Wanted: the changeable block between a gripper finger and its glued rubber facing. Each robot has four, so 1,600 a year.

Datum: midpoint between two 5.5 mm holes in the finger, 20 mm apart across it; y toward the tip. The finger is flat, 10 mm thick and 45 mm wide, and ends at y 42. M5 screws come through it from the outer side. The facing is 34 mm wide and 2 mm thick and lies from y 7 to 39 on the block's inner side.

The fingers' inner faces are 190 mm apart when open and 110 mm when shut. The largest part is 162.5 mm wide and needs at least 5 mm of room on each side when the hand comes down. Grip force is up to 54 N per finger. Blocks are swapped when the work changes, in a dusty shop.

Thickness is the main choice. Open fingers leave (190 − 162.5) / 2 = 13.75 mm a side. Less 5 mm of room and 2 mm of rubber, the block may be 6.7 mm at most. At 6 mm it leaves 5.75 mm of room, and gives the M5 screws seven turns of thread.

Those threads are undone at every change of work, so the block is S235 steel rather than aluminium. It is laser-cut, drilled and tapped through.

It measures 34 by 46 mm: as wide as the facing, and long enough to reach from y −7 to 39. The threads lie above the rubber, with 4.5 mm between hole and facing, so the screws never press on the glued joint. The corners are rounded by 3 mm, and the piece is tumbled and zinc-plated.

The part in build123d (millimetres):

```python
"""Finger pad.

The brief's datum is at y = -64 here, and y points away from the finger's tip. z = 0 is the side with the facing, z = 6 the side on the finger."""

import math
from collections import namedtuple
from build123d import *

STOCK = 3
LEAD_IN = 0.5
PITCH = {3: 0.5, 4: 0.7, 5: 0.8, 6: 1, 8: 1.25, 10: 1.5, 12: 1.75, 16: 2, 20: 2.5, 24: 3, 32: 1.5}
FINGER = (45, 106, 10)
PAD = (34, 46, 6)
UP = (0, 0, 1)


def grid(place, xs, ys):
    return [place * Pos(x, y) for x in xs for y in ys]


def both(span):
    return -span / 2, span / 2


def lifted(places, height):
    return [p * Pos(0, 0, height) for p in places]


def placed(shape, places):
    return [place * shape for place in places]


Seat = namedtuple("Seat", "d height places cored", defaults=[0])
Pocket = namedtuple("Pocket", "length width radius height places")
Flank = namedtuple("Flank", "length width up places")
Bore = namedtuple("Bore", "d depth places cored", defaults=[0])
Reamed = namedtuple("Reamed", "d depth places")
Tapped = namedtuple("Tapped", "d depth places")


def outline(points, plane=Plane.XY):
    """A face through (u, v) corners; a third number rounds that corner."""
    corners, ends, edges = [Vector(*p[:2]) for p in points], [], []
    for k, (point, here) in enumerate(zip(points, corners)):
        back, on = (corners[k - 1] - here).normalized(), (corners[(k + 1) % len(points)] - here).normalized()
        radius, half = point[2] if len(point) > 2 else 0, math.radians(back.get_angle(on)) / 2
        ends.append([here + way * radius / math.tan(half) for way in (back, on)])
        if radius:
            edges.append(Edge.make_three_point_arc(ends[-1][0], here + (back + on).normalized() * radius * (1 / math.sin(half) - 1), ends[-1][1]))
    edges += [Edge.make_line(a[1], b[0]) for a, b in zip(ends, ends[1:] + ends[:1]) if (a[1] - b[0]).length > 1e-6]
    return Face(Wire(edges)).moved(plane.location)


def oblong(u0, u1, v0, v1, radius=0):
    return [(u0, v0, radius), (u1, v0, radius), (u1, v1, radius), (u0, v1, radius)]


def centred(length, width, radius=0):
    return oblong(*both(length), *both(width), radius)


def spun(profile, place=Location()):
    """A (radius, height) profile revolved about the z of a place."""
    return Solid.revolve(outline(profile, Plane.XZ), 360, Axis.Z).moved(place)


def rod(d, low, high, place=Location()):
    return Solid.make_cylinder(d / 2, high - low, Plane.XY.offset(low)).moved(place)


def slab(points, low, high, place=Location()):
    return Solid.extrude(outline(points, Plane.XY.offset(low)), (0, 0, high - low)).moved(place)


def drill_point(d):
    return d / 2 * math.tan(math.radians(20))


def cutter(cut):
    """The room that one machined feature takes out."""
    if isinstance(cut, Pocket):
        return slab(centred(cut.length, cut.width, cut.radius), 0, cut.height)
    if isinstance(cut, Flank):
        return slab(centred(cut.length, cut.width), 0, 2 * STOCK)
    if isinstance(cut, Seat):
        return rod(cut.d, 0, cut.height)
    r = cut.d / 2
    if isinstance(cut, Bore):
        return spun([(0, -cut.depth), (r, -cut.depth), (r, -LEAD_IN), (r + LEAD_IN, 0), (0, 0)])
    if isinstance(cut, Tapped):
        core, floor = r - PITCH[cut.d] / 2, -cut.depth - 3 * PITCH[cut.d]
        return spun([(0, floor - drill_point(2 * core)), (core, floor), (core, -cut.depth), (r, -cut.depth), (r, 1), (0, 1)])
    if isinstance(cut, Reamed):
        return spun([(0, -cut.depth - 1 - drill_point(cut.d - 0.2)), (r - 0.1, -cut.depth - 1), (r - 0.1, -cut.depth), (r, -cut.depth), (r, 1), (0, 1)])
    return spun([(0, -cut.depth - drill_point(cut.d)), (r, -cut.depth), (r, 1), (0, 1)])


def machine(cuts):
    """Takes the features out of the part that is being built."""
    for cut in cuts:
        add(placed(cutter(cut), cut.places), mode=Mode.SUBTRACT, clean=False)


PAD_HOLES = grid(Location(), both(20), [-64])


def blank(edge, holes=(), windows=()):
    """A flat face: its outline or diameter, less round holes (diameter, places) and windows (outline, places)."""
    rim = outline(edge).outer_wire() if isinstance(edge, list) else Wire.make_circle(edge / 2)
    return Face(rim, [*(Wire.make_circle(d / 2).moved(p) for d, places in holes for p in places), *(outline(w).outer_wire().moved(p) for w, places in windows for p in places)])


def finger_pad_blank(length=PAD[1]):
    return blank(oblong(*both(PAD[0]), -FINGER[1] + 3, -FINGER[1] + 3 + length, 3))


FINGER_PAD_CUTS = [Tapped(5, PAD[2], lifted(PAD_HOLES, PAD[2]))]
face = finger_pad_blank()
thick = PAD[2]
cuts = FINGER_PAD_CUTS

with BuildPart() as piece:
    extrude(face, thick, dir=UP)
    machine(cuts)

result = piece.part
```
